In a lamp-pumped laser, this body holds rod, lamp and reflector in flowing water. The laser's axis is the datum. The rod lies on it and the lamp 12 mm above; both sit in a ceramic reflector 31.8 mm in diameter and 150 mm long, centred 6 mm above the axis. Deionised water at 2 bar enters and leaves through M12 × 1.5 unions with 8 mm of thread, at cross holes 62 mm to each side of mid-length, one from the left and one from the right.

End plates with flat gaskets close both ends. The body stands on a cradle 30 mm below the axis, between shoulders 150.2 mm apart, against a lip 24 mm to the left. For a lamp change it must slide out to the right through a window 62 mm high. Yearly: 60.

Deionised water attacks aluminium and copper and then carries the metal onto lamp and rod, so I choose 304 stainless steel. The pressure is harmless: 0.2 MPa on a 16 mm radius and 8 mm of wall gives 0.4 MPa.

The body is milled from a block, 150 × 48 × 60 mm. The length fits between the shoulders with 0.1 mm at each end, and the height passes the window with 1 mm above and below. Because it always returns to the same cradle and lip, the rod comes back to its place.

A 32 mm bore runs right through from one end, so the reflector's seat has no step. The two ports open straight into it. Four M4 threads in each end, 18 mm out from the bore's centre both ways, press the gaskets evenly. Two M5 holes cross the solid foot below the bore, and their screws pull the body against the lip.

CAD program (OpenSCAD, mm):

```openscad
// Chamber.

$fn = 96;

CHAMBER_L = 150;
CHAMBER_W = 48;
LAMP_Z = 12;
CAVITY_D = 32;
CHAMBER_SCREWS = [for (y = [-18, 18], z = [-18, 18]) [y, 6 + z]];
CHAMBER_LOW = -30;
CHAMBER_TOP = 30;
PORT_X = 62;
PORT_D = 12;
PORT_DEPTH = 10;
CRADLE_CLAMPS = [for (x = [-40, 40]) [x, CHAMBER_LOW + 6]];
CLAMP_D = 5.5;       // M5 clearance
SCREW_D = 4;         // M4
SCREW_PITCH = 0.7;
SCREW_DEPTH = 10;

half = CHAMBER_L / 2;
eps = 0.01;

// A hole up along z from a face at z = 0, running out into the open.
module through(d, depth) {
    translate([0, 0, -eps])
        cylinder(d = d, h = depth + 2 * eps);
}

// A blind tapped hole up along z, with its drilled pilot beyond.
module tapped(d, depth, pitch) {
    r = d / 2;
    pilot = (d - pitch) / 2;
    past = 2 * pitch;
    rotate_extrude()
        polygon([
            [0, -eps],
            [r, -eps],
            [r, depth],
            [pilot, depth],
            [pilot, depth + past],
            [0, depth + past + pilot * tan(31)]
        ]);
}

difference() {
    translate([-half, -CHAMBER_W / 2, CHAMBER_LOW])
        cube([CHAMBER_L, CHAMBER_W, CHAMBER_TOP - CHAMBER_LOW]);

    translate([-half, 0, LAMP_Z / 2])
        rotate([0, 90, 0])
            through(CAVITY_D, CHAMBER_L);

    for (side = [-1, 1]) {
        for (p = CHAMBER_SCREWS)
            translate([side * half, p[0], p[1]])
                rotate([0, -side * 90, 0])
                    tapped(SCREW_D, SCREW_DEPTH, SCREW_PITCH);

        translate([side * PORT_X, side * CHAMBER_W / 2, LAMP_Z / 2])
            rotate([side * 90, 0, 0])
                through(PORT_D, PORT_DEPTH);
    }

    for (p = CRADLE_CLAMPS)
        translate([p[0], -CHAMBER_W / 2, p[1]])
            rotate([-90, 0, 0])
                through(CLAMP_D, CHAMBER_W);
}
```
